- Joins the top of a hanging post to the underside of a steel frame; three such posts carry the deck of a motion platform.
- Datum: the post's axis. The post is an H section, 175 mm deep and 175 mm wide, with 8 mm flanges and a 6 mm web.
- The frame takes four M16 bolts, at ±45 mm along the post's depth and ±50 mm across it. Their heads are 35 mm across and sit between the post's flanges.
- The frame's lower face is flat and 175 mm wide.
- Worst load: 6 kN pull together with a 1.4 kN m moment along the post's depth, reversing with the motion.
- Indoors, dry. 18 a year.

The worst bolt carries a quarter of the pull and half of the moment's couple: 6 / 4 + 1400 / (2 × 90) = 9.3 kN. It sits 34.5 mm from the inner face of the post's flange, so the cap bends there.

I make the cap 15 mm thick. Half its width works for each bolt: 9300 × 34.5 / (97.5 × 15² / 6) = 88 MPa, under half the yield strength of mild steel S235.

The plate is 195 mm square. That leaves a 10 mm ledge round the post for an outside fillet weld. It is laser-cut with 3 mm corners.

The four holes are 17.5 mm, the normal clearance for M16. They are drilled after welding, so that weld shrinkage doesn't move them away from the frame's pattern.

The part in CadQuery (millimetres):

```python
"""Post cap."""

import cadquery as cq

CLEAR = {4: 4.5, 5: 5.5, 6: 6.6, 10: 11, 12: 13.5, 16: 17.5, 20: 22}  # ISO 273 clearance holes
GAUGE = 50
POST_BOLT, CAP, CAP_T = 45, 195, 15


def about(size):
    return -size / 2, size / 2


def rows(stations, gauge):
    return [(x, y) for x in stations for y in (-gauge, gauge)]


POST_BOLTS = rows(about(2 * POST_BOLT), GAUGE)
corner = 3

result = (
    cq.Workplane("XY")
    .rect(CAP, CAP)
    .extrude(CAP_T)
    .edges("|Z")
    .fillet(corner)
    .faces(">Z")
    .workplane(origin=(0, 0, CAP_T))
    .pushPoints(POST_BOLTS)
    .hole(CLEAR[16])
)
```
